At the end of a camera's guide tube a gamma source stops and exposes a weld all round a pipe. The head surrounds that place.

- It sits on a straight 12 mm stainless tube, which runs right through it.
- A screwed end cup, 19 mm across, closes the tube and bears on the head's front face.
- It keeps the tube at least 20 mm from anything it bumps against.
- The source stops within 10 mm of one place, about 18 mm behind the face that the cup bears on. Over that length the head should weaken the beam little, and evenly all round.
- Knock: 150 N from the side.
- Up to 45 mm long. It hangs on a slender tube, so it should be light.
- Rust and grit; 20 a year.

Size is needed for the standoff, but metal in the beam is not. So the head is a shell: two cones meet in a rounded crest 58 mm across, which keeps the tube's wall 23 mm back from the crest and its axis 29 mm off the pipe. Aluminium with a 3.5 mm wall puts only 3.5 to 6 mm of light metal in the way. The hollow is 29 mm long, so the source may stop anywhere in its 20 mm band without an end wall in front of it.

Such a hollow can't be turned through a 12 mm hole. It is sand-cast in A356 round one core, which is held through both ends. A pattern is cheap enough for 20 a year.

The ends are faced to 36 mm and the bores reamed to 12.1 mm, a gap for epoxy. The front face, 24 mm across, gives the cup a full seat.

The model, in build123d:

```python
"""Guide head. A light shell that keeps the tip off the pipe's wall and lets the beam out all round. z = 0 is its rear face; the cup bears on the other."""

from math import atan2, cos, pi, sin
from build123d import *

HEAD_L, HEAD_APEX, HEAD_RIDGE, HEAD_R, HEAD_ENDS = 36, 66, 21, 7, (22, 24)
HEAD_WALL, HEAD_BORE = 3.5, 12.1  # the source stops in its hollow
UP = (Align.CENTER, Align.CENTER, Align.MIN)
CUT = Mode.SUBTRACT


def rounds(d, z0, z1, places=((0, 0),), mode=Mode.ADD, on=Plane.XY):
    """Cylinders or holes from z0 to z1, square to a plane."""
    with Locations(*[on.location * Pos(x, y, min(z0, z1)) for x, y in places]):
        Cylinder(d / 2, abs(z1 - z0), align=UP, mode=mode)


def outline(corners):
    """A sketch through corners (x, y) or (x, y, radius)."""
    with BuildSketch(mode=Mode.PRIVATE) as sketch:
        Polygon(*[c[:2] for c in corners], align=None)
        for x, y, radius in (c for c in corners if len(c) > 2 and c[2]):
            fillet(sketch.vertices().sort_by_distance((x, y, 0))[0], radius)
    return sketch.sketch


def spun(section, mode=Mode.ADD, on=Plane.XY):
    """Revolves a half section (radius, height) about the plane's normal."""
    revolve(on.location * (Plane.XZ * outline(section)), Axis(on.origin, on.z_dir), mode=mode)


def folded(line, t, r):
    """The section of a strip: line is one face, the metal lies to its left, r is the inside radius."""
    ways = [atan2(b[1] - a[1], b[0] - a[0]) for a, b in zip(line, line[1:])]
    near, far = [], []
    for (x, y), come, go in zip(line, ways[:1] + ways, ways + ways[-1:]):
        turn = (go - come + pi) % (2 * pi) - pi
        reach, way = t / cos(turn / 2), come + turn / 2
        radii = (0, 0) if not turn else (r + t, r) if turn > 0 else (r, r + t)
        near.append((x, y, radii[0]))
        far.append((x - reach * sin(way), y + reach * cos(way), radii[1]))
    return near + far[::-1]


HEAD_SKIN = [(HEAD_ENDS[0] / 2, 0), (HEAD_APEX / 2, HEAD_RIDGE, HEAD_R), (HEAD_ENDS[1] / 2, HEAD_L)]
HEAD_SECTION = [(0, 0), *HEAD_SKIN, (0, HEAD_L)]
HEAD_ROOM = folded([corner[:2] for corner in HEAD_SECTION], HEAD_WALL, HEAD_R - HEAD_WALL)[len(HEAD_SECTION):]

with BuildPart() as head:
    spun(HEAD_SECTION)
    spun(HEAD_ROOM, CUT)
    rounds(HEAD_BORE, 0, HEAD_L, mode=CUT)

result = head.part
```
